Under each rear arm of a spraying drone hangs a spinning-disc atomizer. Design the piece that carries it, and that folds up for transport. Heights are from the pivot; x points outboard.

- Pivot: an M6 bolt across the piece. A bracket face and a 38 mm washer press on its two sides, 30 mm apart, with 530 N; their friction holds it where it is set.
- A fixed 6 mm peg, 11.5 mm from the pivot, must stop it at both ends of a 90° swing, which folds it inboard. With the piece down, the peg stands 45° above x, on the outboard side.
- One piece serves both arms. Bracket and peg are on its +y side on the right arm, and on its -y side on the left.
- Atomizer: a cup 38 mm across whose top is 152 mm down, with M3 threads in two opposite sides 161 mm down. Its 28 mm motor reaches up to 143 mm down. Together about 0.2 kg.
- A 10 mm hose comes down from the arm and ends 173 mm down, at x = 28.5 mm. A 3 mm lead runs to the motor.
- Hose and lead must not snag on crops.
- Constant chemical mist. 10,000 a year.

Crops mustn't catch the hose, so it runs inside. I mould the stalk in PA6-GF30 as a hollow, tapering body with a duct down its outboard side. One long slide, drawn out from below, forms both the body's room and the duct. That is why both widen all the way to the foot. The partition between them ends bluntly 22 mm down, just under the room's roof, where it is still 2.1 mm thick. Carried on, it would thin to a feather edge about 38 mm down, where the lead crosses to the motor.

The walls are about 2.5 to 4.1 mm thick, and the lower end slips over the cup and takes an M3 screw on each side. The duct is 11 mm wide at its mouth for the 10 mm hose, and wider at the foot, where the hose moves outboard to its fitting.

The head is a 40 mm drum, 30 mm wide, which gives the friction faces their area. Solid nylon that thick would sink, so pockets core it from both sides, most of them down to a web of 2.2 mm. On each side one pocket is an arc, 11.5 mm from the pivot. The peg runs in one of the two, whose ends stop the 90° swing. A small tab near the foot gives a finger something to pull.

The model, in CadQuery:

```python
"""Stalk."""

import math
import cadquery as cq

DRAFT = 1
WALL = 2.5
BOTH = (1, -1)
CLEAR = {2.5: 2.9, 3: 3.4, 4: 4.5, 5: 5.5, 6: 6.6, 8: 9}
Z = cq.Vector(0, 0, 1)


def slope(angle):
    return math.tan(math.radians(angle))


def polar(r, angle, about=(0, 0)):
    return about[0] + r * math.cos(math.radians(angle)), about[1] + r * math.sin(math.radians(angle))


def rect(u0, u1, v0, v1, r=0):
    return [(u0, v0, r), (u1, v0, r), (u1, v1, r), (u0, v1, r)]


def mirrored(half):
    """An outline from its half, mirrored in the first axis."""
    return [*half, *((p[0], -p[1], *p[2:]) for p in reversed(half))]


HEAD_D = 40
HEAD_HALF = 15
STALK = [(14.5, -12), (17.5, -30), (19.5, -68), (18, -69), (19, -112), (22, -148), (23, -168)]
STALK_ROOM = [(19.4, -168), (19.1, -148), (16.3, -112), (15.4, -68), (14.5, -32), (12.5, -21)]
DUCT = [(14, 27.5, 5.5), (STALK[-1][1], 34.5, 7.2)]  # the hose's way at its mouth and at the foot: z, outboard end, half width
DUCT_TOP = 8
DUCT_BACK = 15.2
STOP_R, STOP_D, STALK_SWING = 11.5, 6, 90
CUP_SCREW_Z = -161


def outline(points, along, at, grow=0):
    """A wire through (u, v) or (u, v, corner radius), square to an axis, offset outward by grow."""
    spots = [cq.Vector(p[0], p[1], 0) for p in points]
    hand = math.copysign(1, sum(a.cross(b).z for a, b in zip(spots, spots[1:] + spots[:1])))
    bends = []
    for k, spot in enumerate(spots):
        come, go = (spot - spots[k - 1]).normalized(), (spots[(k + 1) % len(spots)] - spot).normalized()
        turn = hand * math.atan2(come.cross(go).z, come.dot(go))
        out = (come + go).normalized().cross(Z) * hand
        spot = spot + out * (grow / math.cos(turn / 2))
        if len(points[k]) > 2 and points[k][2]:
            r = points[k][2] + grow * math.copysign(1, turn)
            leg, rise = r * abs(math.tan(turn / 2)), math.copysign(r / math.cos(turn / 2) - r, turn)
            bends.append([spot - come * leg, spot - out * rise, spot + go * leg])
        else:
            bends.append([spot])
    edges = []
    for bend, following in zip(bends, bends[1:] + bends[:1]):
        if len(bend) > 1:
            edges.append(cq.Edge.makeThreePointArc(*bend))
        edges.append(cq.Edge.makeLine(bend[-1], following[0]))
    plane = cq.Plane.named("XZ", (0, at, 0)) if along == "y" else cq.Plane.named("XY", (0, 0, at))
    return cq.Wire.assembleEdges(edges).moved(cq.Location(plane))


def prism(points, start, levels, draft=DRAFT, along="y"):
    """A drafted solid through the levels, with the outline at full size at start."""
    wires = [outline(points, along, w, -abs(w - start) * slope(draft)) for w in levels]
    return cq.Workplane(obj=cq.Solid.makeLoft(wires, True))


def cones(places, d, start, end, draft=DRAFT, edge=0):
    """Drafted round bodies along y at each (x, z), with a rounded far edge."""
    height = abs(end - start)
    body = cq.Workplane(
        obj=cq.Solid.makeCone(
            d / 2, d / 2 - height * slope(draft), height, cq.Vector(0, start, 0), cq.Vector(0, end - start, 0)
        )
    )
    if edge:
        body = body.faces(">Y" if end > start else "<Y").edges().fillet(edge)
    return cq.Workplane().newObject([body.val().translate(cq.Vector(x, 0, z)) for x, z in places])


def turned(profile):
    """A profile of (radius, length) revolved about z."""
    return cq.Workplane("XZ").polyline(profile).close().revolve(360, (0, 0, 0), (0, 1, 0))


def arc_slot(first, last, start, end, edge):
    """A pocket for the stop peg between two angles round the pivot."""
    wires = []
    for y in (start, end):
        half = (STOP_D + 0.5) / 2 - abs(y - start) * slope(DRAFT)
        middle = (first + last) / 2
        wires.append(
            cq.Workplane("XZ", origin=(0, y, 0))
            .moveTo(*polar(STOP_R + half, first))
            .threePointArc(polar(STOP_R + half, middle), polar(STOP_R + half, last))
            .threePointArc(polar(half, last + 90, polar(STOP_R, last)), polar(STOP_R - half, last))
            .threePointArc(polar(STOP_R - half, middle), polar(STOP_R - half, first))
            .threePointArc(polar(half, first - 90, polar(STOP_R, first)), polar(STOP_R + half, first))
            .wire()
            .val()
        )
    slot = cq.Workplane(obj=cq.Solid.makeLoft(wires, True))
    return slot.faces(">Y" if end > start else "<Y").edges().fillet(edge)


def hose_duct(wall=0):
    """The way of hose and lead down the stalk's outboard side; with wall, the rib that encloses it."""
    wires = [
        outline(mirrored([(8, half + wall), (end + wall, half + wall, half + wall - 0.3)]), "z", z)
        for z, end, half in DUCT
    ]
    return cq.Workplane(obj=cq.Solid.makeLoft(wires, True))


def duct_core():
    """The duct, parted from the room only down to 1 mm below the room's roof; from there they are one space."""
    top, bottom = DUCT[0][0] + 1, STALK_ROOM[-1][1] - 1
    return hose_duct().cut(prism(rect(0, DUCT_BACK, -20, 20), top, (top, bottom), 0.6, "z"))


def stalk_moulding():
    web, root = 1.1, 0.8
    stalk = turned([(0, -11.5), *STALK, (0, STALK[-1][1])])
    for s in BOTH:
        stalk = stalk.union(cones([(0, 0)], HEAD_D, 0, s * HEAD_HALF))
    finger_tab = [(-20, -140), (-25, -146), (-32, -147, 1), (-32, -152, 1), (-25, -153), (-21, -160)]
    stalk = stalk.union(prism(finger_tab, 0, (-2, 0, 2)))
    rib = hose_duct(WALL).intersect(prism(rect(0, 50, -200, DUCT_TOP), 0, (-HEAD_HALF, 0, HEAD_HALF), 3))
    stalk = stalk.union(rib)
    for s in BOTH:
        face, floor = s * HEAD_HALF, s * web
        stalk = (
            stalk.cut(cones([(0, 0)], HEAD_D + 5, s * (HEAD_HALF + 5), face, 10))
            .cut(arc_slot(45, 45 + STALK_SWING, face, floor, root))
            .cut(cones([polar(STOP_R, a) for a in range(180, 316, 45)], 7.4, face, floor, edge=root))
            .cut(cones([(8.7, -15.8), (-8.7, -15.8), (10, 0.3)], 5, face, floor, edge=root))
            .cut(cones(mirrored([(-15, 6.2)]), 4, face, floor, edge=root))
            .cut(cones(mirrored([(15.2, 4.5)]), 4, face, s * 8.5))
        )
    for s in BOTH:
        stalk = stalk.cut(cones([(0, 0)], 6.2, 0, s * HEAD_HALF, -0.6))
    stalk = stalk.cut(turned([(0, STALK_ROOM[0][1]), *STALK_ROOM, (0, STALK_ROOM[-1][1] + 2)]))
    return stalk.cut(duct_core())


piece = stalk_moulding()
for s in BOTH:
    piece = piece.cut(cq.Workplane("XZ", origin=(0, s * 24, CUP_SCREW_Z)).circle(CLEAR[3] / 2).extrude(s * 6))

result = piece
```
